The far end of our linear stage needs a plate, 400 a year. Datum: inner face, base's middle and underside. It fixes to the base's two #10-32 threads at ±11.9, height 9.4, over two 3.175 dowels at ±5, height 10.1, standing 3 out. It holds the screw's tail bearing, 12.7 by 4.98, at height 22.6, outer face 7.2 out, free to float endways. A 9.525 screw passes in. A switch, 13.3 high, 5.3 thick and 6 deep, stands 1.1 proud of the inner face: plunger at -21.5, height 24.1; two 1.95 posts 3 out, heights 15.8 and 24.1. A #6-32 stop screw at -15.5, height 26.9, takes 350 N and stands 3.5 proud. The switch's 3.3 cable must get under the base at -4.85. The outer face bolts flat to #6-32 threads spaced 19.05 or 41.3. Room: 52 wide, 35 high, 12 thick.

Bearing seat and dowel sockets must agree closely, so I mill the plate from 6061-T6 bar and anodise it black. It is 47.6 wide and 9.5 thick, and its lower edge is at 0.4 so that the base seats first.

The bearing seat is 7.58 deep from outside: 2.3 for a retaining ring, its groove and 0.3 of float, then the bearing and another 0.3. A 10.8 hole passes the screw.

The base screws' heads sink in 5 mm counterbores, which keeps the outer face flat. So does the cable's groove, 3.5 wide and deep, which curves round the left screw and runs down to a notch in the bottom edge.

The switch lies in a pocket 5 deep in the left edge, with two post holes in its floor. Of the clear holes for bolting on, the pair 19.05 apart is spot-faced 1 mm inside, so that the heads stay behind the stop.

The model, in CadQuery:

```python
"""End plate."""

import cadquery as cq

NO_6_D, NO_6_CLEAR = 3.505, 4.0  # #6-32 UNC
NO_10_CLEAR = 5.2  # #10-32 UNF
DRILL_POINT = 0.3  # height of a 118 degree point, in diameters
LEAD_IN = 0.3  # chamfer on seats, shaft ends and edges
COUNTERBORE_D, COUNTERBORE_DEEP = 9, 5  # for a #10 cap screw
TAIL_D, TAIL_WIDTH = 12.7, 4.98  # R3ZZ
AXIS_Z = 22.6
PORT_X, PORT_Z = 11.9, 9.4  # the base's two tapped holes
DOWEL_D = 3.175
DOWEL_FIT = 0.02
DOWEL_DRILL = 3
WEB_DOWELS = (-5, 10.1), (5, 10.1)  # in each end of the base: they set the screw's bearings to the ways
SOCKET_DEEP = 3.5
PATTERN_ACROSS = 19.05
PATTERN_ALONG = 41.3
END_W, END_T, END_TOP_Z, END_R = 47.6, 9.5, 29.8, 1.2
END_LOW_Z = 0.4  # the plate stands clear of the table, so that the base seats
PATTERN_HIGH_Z, PATTERN_LOW_Z = 20.6, 7.8
SPOT_FACE_D, SPOT_FACE_DEEP = 6.6, 1  # inside the upper pair: a #6 head on a lock washer stays behind the hard stop
TAIL_DEEP, TAIL_FLOAT = 2.3, 0.3  # the bearing below the outer face, and the room on each side of it
PASS_D = 10.8  # round the lead screw
RING_GROOVE_D = 13.46
RING_GROOVE_W = 1
GROOVE_W, GROOVE_R, NOTCH_Z = 3.5, 7.05, 4.6
NOTCH_X = GROOVE_R - PORT_X
STOP_X = -15.5
FAR_STOP_Z = 26.9
POCKET_H = 15.5
POCKET_DEEP = 5
FAR_POCKET_Z = 19.15
FAR_SWITCH_Z = 19.95
POST_AT = 3
POST_PITCH = 8.3
POST_HOLE_D, POST_HOLE_DEEP = 2, 1.4


def turned(profile):
    """A solid of revolution about y from (radius, y) corners."""
    return cq.Workplane("XY").polyline(profile).close().revolve(360, (0, 0), (0, 1))


def dowel_hole(fit, deep):
    """Reamed larger than the dowel by fit, with a lead-in."""
    r, drill_r, drilled = (DOWEL_D + fit) / 2, DOWEL_DRILL / 2, deep + 0.5
    return turned([
        (0, 0), (r + LEAD_IN, 0), (r, -LEAD_IN), (r, -deep),
        (drill_r, -deep), (drill_r, -drilled), (0, -drilled - DRILL_POINT * DOWEL_DRILL),
    ])


def pair(x, z):
    return [(-x, z), (x, z)]


def posts(y, z):
    """(y, z) of the two posts of a limit switch."""
    return [(y, z - POST_PITCH / 2), (y, z + POST_PITCH / 2)]


seat_deep = TAIL_DEEP + TAIL_WIDTH + TAIL_FLOAT
ring_deep = TAIL_DEEP - TAIL_FLOAT
socket = dowel_hole(DOWEL_FIT, SOCKET_DEEP)
front = cq.Workplane("XZ", origin=(0, -END_T, 0))

plate = (
    cq.Workplane("XZ")
    .center(0, (END_LOW_Z + END_TOP_Z) / 2)
    .rect(END_W, END_TOP_Z - END_LOW_Z)
    .extrude(END_T)
    .edges("|Y")
    .fillet(END_R)
    .faces("|Y")
    .edges()
    .chamfer(LEAD_IN)
)

# tail bearing and its ring
tail_seat = turned([
    (0, 0),
    (TAIL_D / 2 + LEAD_IN, 0),
    (TAIL_D / 2, LEAD_IN),
    (TAIL_D / 2, ring_deep - RING_GROOVE_W),
    (RING_GROOVE_D / 2, ring_deep - RING_GROOVE_W),
    (RING_GROOVE_D / 2, ring_deep),
    (TAIL_D / 2, ring_deep),
    (TAIL_D / 2, seat_deep),
    (PASS_D / 2, seat_deep),
    (PASS_D / 2, END_T),
    (0, END_T),
])
plate = plate.cut(tail_seat.translate((0, -END_T, AXIS_Z)))

plate = (
    plate.copyWorkplane(front)
    .pushPoints(pair(PORT_X, PORT_Z))
    .cboreHole(NO_10_CLEAR, COUNTERBORE_D, COUNTERBORE_DEEP)
    .copyWorkplane(front)
    .pushPoints(pair(PATTERN_ACROSS / 2, PATTERN_HIGH_Z) + pair(PATTERN_ALONG / 2, PATTERN_LOW_Z))
    .hole(NO_6_CLEAR)
)
plate = plate.cut(
    cq.Workplane("XZ")
    .pushPoints(pair(PATTERN_ACROSS / 2, PATTERN_HIGH_Z))
    .circle(SPOT_FACE_D / 2)
    .extrude(SPOT_FACE_DEEP)
)
for x, z in WEB_DOWELS:
    plate = plate.cut(socket.translate((x, 0, z)))
plate = plate.copyWorkplane(front).pushPoints([(STOP_X, FAR_STOP_Z)]).hole(NO_6_D)

# limit switch pocket and its posts
plate = plate.cut(
    cq.Workplane("XY")
    .box(POCKET_DEEP, END_T, POCKET_H, centered=(False, True, True))
    .translate((-END_W / 2, -END_T / 2, FAR_POCKET_Z))
)
plate = plate.cut(
    cq.Workplane("YZ", origin=(POCKET_DEEP - END_W / 2, 0, 0))
    .pushPoints(posts(-POST_AT, FAR_SWITCH_Z))
    .circle(POST_HOLE_D / 2)
    .extrude(POST_HOLE_DEEP)
)

# cable groove round the left screw
inner, outer = GROOVE_R - GROOVE_W / 2, GROOVE_R + GROOVE_W / 2
groove = (
    cq.Workplane("XZ", origin=(0, -END_T, 0))
    .moveTo(-PORT_X + outer, 0)
    .lineTo(-PORT_X + outer, PORT_Z)
    .tangentArcPoint((-PORT_X, PORT_Z + outer), relative=False)
    .lineTo(-END_W / 2, PORT_Z + outer)
    .lineTo(-END_W / 2, PORT_Z + inner)
    .lineTo(-PORT_X, PORT_Z + inner)
    .tangentArcPoint((-PORT_X + inner, PORT_Z), relative=False)
    .lineTo(-PORT_X + inner, 0)
    .close()
    .extrude(-GROOVE_W)
)
# where the switch's cable passes through the plate's bottom edge
notch = (
    cq.Workplane("XZ")
    .center(NOTCH_X, 0)
    .slot2D(2 * NOTCH_Z + GROOVE_W, GROOVE_W, 90)
    .extrude(END_T)
)
plate = plate.cut(groove).cut(notch)

result = plate
```
